Five powered knee braces a year, used indoors, each need a shell that holds the right calf and takes up to 119 N m from two side bars. In mm from the knee axis (x inward, y back, z up), the calf measures 111x126 at z -132 and 88x83 at z -412; the 20x8 outer bar lies at x -61.5 with 5 mm rivets at z -164, -186, -208, the 20x5 inner bar at x 61.5, leaning in to 58.5 from z -165 to -220, with rivets at z -72, -135, -206, and 3 mm ankle plates at x ±53 with 4 mm rivets at z -372 and -392. From z -52 to -152 the outer bar widens back to y 50, where the actuator's post stands on it with four M5 screws; inside it an upright 100x36x4 plate with six M4 screws sits at y 32, z -102; a 50 mm strap closes in front at z -82, and a 26x14 cable block (z -332) and two 12 mm clips (z -140, -286) stick on outside.

The moment presses the calf backward and forward in turn, so the shell wraps the leg from behind and leaves the shin to the strap. The leg enters from the front. Sintered PA12 follows the calf's bulge without a tool, which five a year would not pay for.

The shell runs from z -29 to -405. Its wall is 4 mm, and grows inward to 9 mm behind the calf and 6 mm on the outer side, around the clamped plate. There 4 mm of nylon stays between bar and plate, and the plate sinks into a recess behind it. The side bars lie just outside the skin, on cones at their rivets, and the outer one also on the nylon over the plate. Cones also raise the skin to the ankle plates and to the strap's rivets. The inner rivet heads are sunk, most of them as round heads in spot faces. At three places the nylon is too thin for that: on the inner bar round heads, 3 mm high, would stand 1.6 and 1.8 mm into the calf at z -135 and -206, and one under the strap's loop 0.4 mm. These three are countersunk rivets in 75° countersinks, with heads 8.8 mm wide at the bar and 7 mm at the strap, which end 0.2 to 0.4 mm below the nylon's face. They go in from the calf's side and are closed outside. Small flats take the cable block and the clips.

The part in CadQuery (millimetres):

```python
"""Shank shell."""

import math
import cadquery as cq

SHANK_LENGTH = 430
WALL = 4
FULLNESS = 2.3
SHANK_GIRTHS = [(-412, -48, 48, -46, 45), (-356, -46, 47, -46, 45), (-300, -48, 50, -48, 52), (-244, -53, 56, -52, 63),
                (-188, -58, 60, -58, 72), (-132, -60, 61, -66, 73), (-76, -58, 58, -77, 66), (-20, -56, 56, -75, 58)]
SHANK_SIDE_EXTRA = (0, 0, 0, 1, 2, 2, 2, 0)
CALF_EXTRA = (0, 0, 1, 3, 5, 5, 5, 4)
SHANK_TRIM = [(-46, -29, 26), (-52, -80, 40), (-36, -126, 90), (-23, -216, 300), (-21, -313, 300), (-27, -405, 16), (14, -405, 20),
              (40, -386, 20), (90, -380, 1), (90, -92, 1), (62, -72, 40), (22, -29, 30)]
RIVET_D, BAR_RIVET_D, RIVET_PLAY = 4, 5, 0.2
RIVET_GRIP, BAR_RIVET_GRIP, LONG_RIVET_GRIP = 7, 8, 13
# countersunk rivets, where the nylon is too thin for a round head: diameter, width of the head, grip with the head
FLUSH_RIVET, FLUSH_BAR_RIVET, FLUSH_ANGLE = (RIVET_D, 7, 8.7), (BAR_RIVET_D, 8.8, 9), 75
RIVET_WASHER = (10, 5.3, 1)  # ISO 7089, under the inner heads of the outer bars' rivets
OUTER, INNER = (18, 17, 8), (12, 14, 5)  # hinges: thickness, radius, thickness of the bar
BAR_FACE = 61.5
BAR_W = 20
BAR_FROM = 28
CHANNEL_FROM = 25
SHANK_BAR = [(BAR_FROM, 0), (165, 0, 13), (220, -3)]
SHANK_BAR_RIVETS = [(0, 44), (0, 107), (1, 41)]
OUTER_SHANK_BAR = [(BAR_FROM, 0), (222, 0)]
OUTER_SHANK_RIVETS = [(0, 136), (0, 158), (0, 180)]
PLATE_T = 3
BUSH_FLANGE = 1
ANKLE_X = 49
ANKLE_UPPER_X = ANKLE_X + PLATE_T + BUSH_FLANGE
UPPER_RIVETS = (38, 58)
SPLICE_SIZE = (26, 14, 11)
CLIP_W = 12
BRACKET_LAND = 4
BRACKET = [(-50, -7), (-34, -18), (34, -18), (50, -7), (50, 7), (34, 18), (-34, 18), (-50, 7)]
BRACKET_SCREWS = [(-45, 0), (-26, -12.5), (-26, 12.5), (45, 0), (31, -12.5), (31, 12.5)]
POST_AT = 5
POST_SCREWS = [(x, y) for x in (-14, 14) for y in (-11.5, 11.5)]
LOW_PIN = (-102, 32, -97)
SHANK_PAD_X = -BAR_FACE
WEB_T = 1.5
CHAFE_T, CHAFE_BACK = 3, 9
STRAP_PLATE, STRAP_RIVETS = (14, 46, 2), (-13, 13)  # clamps the fixed end of a strap that carries the drive


def on_girth(girth, angle, inset=0):
    """The point of a girth at that angle: 0 is the inner side, 90 the back."""
    z, x0, x1, y0, y1 = girth
    c, s = math.cos(math.radians(angle)), math.sin(math.radians(angle))
    size = (abs(c) ** FULLNESS + abs(s) ** FULLNESS) ** (1 / FULLNESS)
    c, s = c / size, s / size
    return cq.Vector((x0 + x1) / 2 + ((x1 - x0) / 2 - inset) * c, ((y1 if s > 0 else -y0) - inset) * s, z)


def on_skin(girths, z, angle):
    low, high = next((a, b) for a, b in zip(girths, girths[1:]) if z <= b[0])
    return on_girth([a + (b - a) * (z - low[0]) / (high[0] - low[0]) for a, b in zip(low, high)], angle)


def skin(girths, inset=0):
    """The leg's shape, lofted through its girths."""
    wires = []
    for girth in girths:
        points = [on_girth(girth, angle, inset) for angle in range(90, 450, 18)]
        wires.append(cq.Wire.assembleEdges([cq.Edge.makeSpline(points, periodic=True, parameters=list(range(21)))]))
    return cq.Solid.makeLoft(wires)


def hollow(girths, side=(0,) * 8, back=(0,) * 8):
    """The room for the leg inside a shell; it runs out at both ends."""
    ends = (-2, *[0] * (len(girths) - 2), 2)
    return skin([(z + dz, x0 + dx, x1, y0, y1 - dy) for (z, x0, x1, y0, y1), dz, dx, dy in zip(girths, ends, side, back)], WALL)


def land(girths, z, angle, proud=0):
    """A place that touches the skin; its X runs up the limb."""
    up = on_skin(girths, z + 20, angle) - on_skin(girths, z - 20, angle)
    out = (on_skin(girths, z, angle + 4) - on_skin(girths, z, angle - 4)).cross(up).normalized()
    return cq.Location(cq.Plane(on_skin(girths, z, angle) + out * proud, up, out))


def upright_seat(girths, z, angle, proud):
    """A strap's rivet seat: X runs forward round the leg, Z away from it."""
    along = on_skin(girths, z, angle + 4) - on_skin(girths, z, angle - 4)
    out = cq.Vector(along.y, -along.x, 0).normalized()
    onward = cq.Vector(-out.y, out.x, 0) * math.copysign(1, -out.x)
    return cq.Location(cq.Plane(on_skin(girths, z, angle) + out * proud, onward, out))


def rounded_outline(plane, corners):
    """A closed outline through corners of (x, y, radius)."""
    outline = cq.Workplane(plane)
    points = [cq.Vector(x, y, 0) for x, y, _ in corners]
    for k, (_, _, radius) in enumerate(corners):
        at = points[k]
        u = (points[k - 1] - at).normalized()
        v = (points[(k + 1) % len(points)] - at).normalized()
        half = u.getAngle(v) / 2
        start, end = (at + way * (radius / math.tan(half)) for way in (u, v))
        outline = outline.lineTo(start.x, start.y) if k else outline.moveTo(start.x, start.y)
        if radius:
            middle = at + (u + v).normalized() * (radius / math.sin(half) - radius)
            outline = outline.threePointArc((middle.x, middle.y), (end.x, end.y))
    return outline.close()


def strip(path, thickness, width):
    """A bent strip on a centre line in the XZ plane, its width along Y."""
    corners = [cq.Vector(p[0], p[1], 0) for p in path]
    ways = [(b - a).normalized() for a, b in zip(corners, corners[1:])]
    faces = []
    for by in (-thickness / 2, thickness / 2):
        face = []
        for k, (p, u, v) in enumerate(zip(corners, [ways[0], *ways], [*ways, ways[-1]])):
            mitre = (u + v) * (by / (1 + u.dot(v)))
            bend = 0 < k < len(path) - 1
            radius = path[k][2] - math.copysign(1, u.cross(v).z) * by if bend else 0
            face.append((p.x - mitre.y, p.y + mitre.x, radius))
        faces.append(face)
    return rounded_outline("XZ", faces[0] + faces[1][::-1]).extrude(width / 2, both=True)


def on_strip(path, run, along):
    """The plane on a strip's centre line, so far along a run from its first corner."""
    a, b = (cq.Vector(p[0], 0, p[1]) for p in path[run:run + 2])
    way = (b - a).normalized()
    return cq.Plane(a + way * along, way, way.cross(cq.Vector(0, 1, 0)))


def side(x, up):
    """A place on a joint's axis: X runs up or down the limb, Z away from the leg."""
    return cq.Location(cq.Plane((x, 0, 0), (0, 0, up), (math.copysign(1, x), 0, 0)))


def bar_seats(bar, hinge, path, rivets):
    bar_t = hinge[2]
    return [(bar * cq.Location(on_strip(path, *hole)) * cq.Location((0, 0, -bar_t / 2)), bar_t) for hole in rivets]


STRAP_ANCHOR = upright_seat(SHANK_GIRTHS, -82, 203, 2.5)
STRAP_CHAFE = upright_seat(SHANK_GIRTHS, -82, -21, 2)
STRAP_SEATS = [*[(STRAP_ANCHOR * cq.Location((0, y, 0)), WEB_T + STRAP_PLATE[2]) for y in STRAP_RIVETS], (STRAP_CHAFE, CHAFE_T)]
SHANK_BARS = [side(s * (BAR_FACE + hinge[2] / 2), -1) for s, hinge in ((-1, OUTER), (1, INNER))]
OUTER_SHANK_SEATS = bar_seats(SHANK_BARS[0], OUTER, OUTER_SHANK_BAR, OUTER_SHANK_RIVETS)
SHANK_BAR_SEATS = bar_seats(SHANK_BARS[1], INNER, SHANK_BAR, SHANK_BAR_RIVETS)
UPPER_SEATS = [(side(s * ANKLE_UPPER_X, 1) * cq.Location((x, 0, 0)), PLATE_T) for s in (-1, 1) for x in UPPER_RIVETS]
SHANK_ANKLE_SEATS = [(cq.Location((0, 0, -SHANK_LENGTH)) * seat, t) for seat, t in UPPER_SEATS]
SHANK_BRACKET = cq.Location((0, *LOW_PIN[1:])) * side(SHANK_PAD_X, 1) * cq.Location((-POST_AT, 0, 0))
SPLICE_LAND = land(SHANK_GIRTHS, -332, 180, 0.8)
MOTOR_LEAD_LANDS = [land(SHANK_GIRTHS, z, angle, 0.6) for z, angle in ((-286, 194), (-140, 200))]


def copies(shape, places):
    """The shape at each of the places."""
    return cq.Workplane().newObject([shape.moved(place) for place in places])


def raise_seats(shell, seats):
    cone = cq.Solid.makeCone(12, 8, 20, cq.Vector(0, 0, -20))
    return shell.union(copies(cone, [seat for seat, _ in seats]))


def raise_lip(shell, chafe_seat):
    """A lip behind each chafe keeps it in line."""
    lip = cq.Workplane().box(2.5, 16, 14).translate((-CHAFE_BACK - 0.2 - 2.5 / 2, 0, CHAFE_T - 1 - 14 / 2))
    return shell.union(copies(lip.val(), [chafe_seat]))


def raise_land(shell, place, size):
    """A flat for something that is stuck on."""
    below = cq.Workplane().box(size[0] + 1, size[1] + 1, 8).translate((0, 0, -4))
    above = cq.Workplane().box(size[0] + 1, size[1] + 1, 4).translate((0, 0, 2))
    return shell.union(copies(below.val(), [place])).cut(copies(above.val(), [place]))


def drill_holes(shell, seats, d):
    hole = cq.Solid.makeCylinder((d + RIVET_PLAY) / 2, 20, cq.Vector(0, 0, -10))
    return shell.cut(copies(hole, [seat for seat, _ in seats]))


def drill_seats(shell, seats, d=RIVET_D, grip=RIVET_GRIP):
    """A rivet hole at each seat, and a spot face for the inner head."""
    spot = cq.Solid.makeCylinder(d + 0.5, 20, cq.Vector(0, 0, -20))
    places = [seat * cq.Location((0, 0, outer - grip)) for seat, outer in seats]
    return drill_holes(shell, seats, d).cut(copies(spot, places))


def sink_seats(shell, seats, d, head, grip):
    """A rivet hole at each seat, and a countersink for a flush inner head."""
    slope = math.tan(math.radians(FLUSH_ANGLE / 2))
    sink = cq.Solid.makeCone(10 * slope, 0, 10, cq.Vector(0, 0, -10))
    places = [seat * cq.Location((0, 0, outer - grip + head / 2 / slope)) for seat, outer in seats]
    return drill_holes(shell, seats, d).cut(copies(sink, places))


def bracket_outline(place, grow):
    return rounded_outline(cq.Plane(place), [(x, y, 5) for x, y in BRACKET]).offset2D(grow)


def bed_bracket(shell, place):
    """Screw holes through a bracket's pad, and the recess for its backing plate."""
    holes = (
        cq.Workplane(cq.Plane(place))
        .pushPoints(BRACKET_SCREWS)
        .circle(4.6 / 2)
        .pushPoints([(POST_AT + x, y) for x, y in POST_SCREWS])
        .circle(5.6 / 2)
        .extrude(-12)
    )
    recess = bracket_outline(place * cq.Location((0, 0, -BRACKET_LAND)), 0.4).extrude(-30)
    return shell.cut(holes).cut(recess)


def bed_bars(shell, bars, *paths):
    """Keeps the room of each side bar and its hinge free; this shell's skin already ends short of both."""
    for bar, (t, r, bar_t), path in zip(bars, (OUTER, INNER), paths):
        end = on_strip(path[::-1], 0, -2.5).origin
        room = strip([*path[:-1], (end.x, end.z)], bar_t + 4, BAR_W + 1)
        shell = shell.cut(copies(room.val(), [bar * cq.Location((0, 0, 2.02))]))
        channel = cq.Workplane().box(2 * CHANNEL_FROM + 2, 2 * r + 1, t + 1)
        shell = shell.cut(copies(channel.val(), [bar]))
    return shell


def make_shank_shell():
    seats = SHANK_ANKLE_SEATS + STRAP_SEATS
    shell = cq.Workplane(obj=skin(SHANK_GIRTHS))
    shell = shell.union(bracket_outline(SHANK_BRACKET, 3).extrude(-28))
    shell = raise_seats(shell, OUTER_SHANK_SEATS + SHANK_BAR_SEATS + seats)
    shell = raise_lip(shell, STRAP_CHAFE)
    shell = raise_land(shell, SPLICE_LAND, SPLICE_SIZE)
    for place in MOTOR_LEAD_LANDS:
        shell = raise_land(shell, place, (CLIP_W, CLIP_W))
    shell = shell.cut(cq.Workplane(obj=hollow(SHANK_GIRTHS, SHANK_SIDE_EXTRA, CALF_EXTRA)))
    shell = shell.intersect(rounded_outline("YZ", SHANK_TRIM).extrude(100, both=True))
    shell = drill_seats(shell, OUTER_SHANK_SEATS, BAR_RIVET_D, LONG_RIVET_GRIP - RIVET_WASHER[2])
    shell = drill_seats(shell, SHANK_BAR_SEATS[:1], BAR_RIVET_D, BAR_RIVET_GRIP)
    shell = sink_seats(shell, SHANK_BAR_SEATS[1:], *FLUSH_BAR_RIVET)
    shell = drill_seats(shell, seats[:-1])
    shell = sink_seats(shell, seats[-1:], *FLUSH_RIVET)  # under the strap's loop
    shell = bed_bracket(shell, SHANK_BRACKET)
    return bed_bars(shell, SHANK_BARS, OUTER_SHANK_BAR, SHANK_BAR)


result = make_shank_shell()
```
